Two joints of a medical X-ray stand are each turned by a gear motor through a last pair of spur gears, and one pinion should suit both. That makes 300 a year.

Heights count from the face that carries the drive. The first wheel has 67 teeth of module 4, lies from 4 to 44 mm and stands 170 mm from the pinion's axis. The second has 87 teeth, lies from 4 to 29 mm and stands 210 mm away. The motor's shaft is 32.04 mm in diameter, has a 10 mm key and ends in a shoulder at 46 mm. A bearing reaches up to 1 mm. The pocket round the pinion has a radius of 43 mm.

The worst torque on the pinion is about 400 N m in constant use, 645 N m at peak and 1,200 N m when the brake closes. Reversing must not loosen it.

Both centre distances call for 18 teeth: 4 × (67 + 18) / 2 = 170 mm and 4 × (87 + 18) / 2 = 210 mm. At 20° that many teeth aren't undercut. The tip circle of 80 mm leaves 3 mm in the pocket.

The brake sets the steel. 1,200 N m at 36 mm is 33 kN, which bends the tooth roots with about 680 MPa over the 40 mm wheel. Plain C45 would yield, so the pinion is hobbed from 16MnCr5 and case-hardened.

It is 44 mm wide, from 2 to 46 mm, so it overlaps the wider wheel by 2 mm on each side and stands against the shoulder. The bore is ground to 32 mm after hardening. The 0.04 mm of interference gives about 96 MPa, and at a friction of 0.12, on the nine tenths of the bore that the keyway leaves, carries some 735 N m without play, above the peak. A broached keyway takes the rest under the brake, with 11 mm of steel left between its corners and the tooth roots.

The model, in CadQuery:

```python
"""Pinion."""

import math
import cadquery as cq


def polar(radius, angle):
    return radius * math.cos(math.radians(angle)), radius * math.sin(math.radians(angle))


def gear_outline(plane, module, teeth):
    """Involute teeth of 20 degrees, the first on x."""
    pitch, alpha = module * teeth / 2, math.radians(20)
    base, root, tip = pitch * math.cos(alpha), pitch - 1.25 * module, pitch + module
    involute = lambda a: math.tan(a) - a
    half = lambda r: math.degrees((math.pi / 2 - BACKLASH / 2) / teeth + involute(alpha) - involute(math.acos(base / max(r, base))))
    foot = max(base, pitch - module)
    waist = (foot + tip) / 2
    wheel = plane.moveTo(*polar(foot, -half(foot)))
    for a in [360 * k / teeth for k in range(teeth)]:
        gap = a + 180 / teeth
        in_gap = lambda rise, aside: polar(root + rise * module, gap + math.degrees(aside * module / (root + rise * module)))
        next_flank = polar(foot, a + 360 / teeth - half(foot))
        wheel = (
            wheel
            .threePointArc(polar(waist, a - half(waist)), polar(tip, a - half(tip)))
            .lineTo(*polar(tip, a + half(tip)))
            .threePointArc(polar(waist, a + half(waist)), polar(foot, a + half(foot)))
        )
        # the fillet that the hob's tip leaves
        if foot == base:
            wheel = wheel.lineTo(*in_gap(0.3, -0.55))
        wheel = (
            wheel
            .threePointArc(in_gap(0.07, -0.38), in_gap(0, -0.2))
            .lineTo(*in_gap(0, 0.2))
            .threePointArc(in_gap(0.07, 0.38), in_gap(0.3, 0.55) if foot == base else next_flank)
        )
        if foot == base and a < 360 - 270 / teeth - 180 / teeth:
            wheel = wheel.lineTo(*next_flank)
    return wheel.close()


MODULE, BACKLASH = 4, 0.06  # backlash of a pair of wheels, in modules
PINION_TEETH = 18
ROTATION_FACE = 40
GEAR_Z = 4
PINION_BORE, PINION_KEY = 32, 10  # DIN 6885
PINION_Z = (GEAR_Z - 2, GEAR_Z + ROTATION_FACE + 2)
KEYWAY_TO = PINION_BORE / 2 + 3.3

width = PINION_Z[1] - PINION_Z[0]
base_plane = cq.Workplane("XY", origin=(0, 0, PINION_Z[0]))

bore = base_plane.circle(PINION_BORE / 2).extrude(width)
keyway = base_plane.box(KEYWAY_TO, PINION_KEY, width, centered=(False, True, False))

result = gear_outline(base_plane, MODULE, PINION_TEETH).extrude(width).cut(bore).cut(keyway)
```
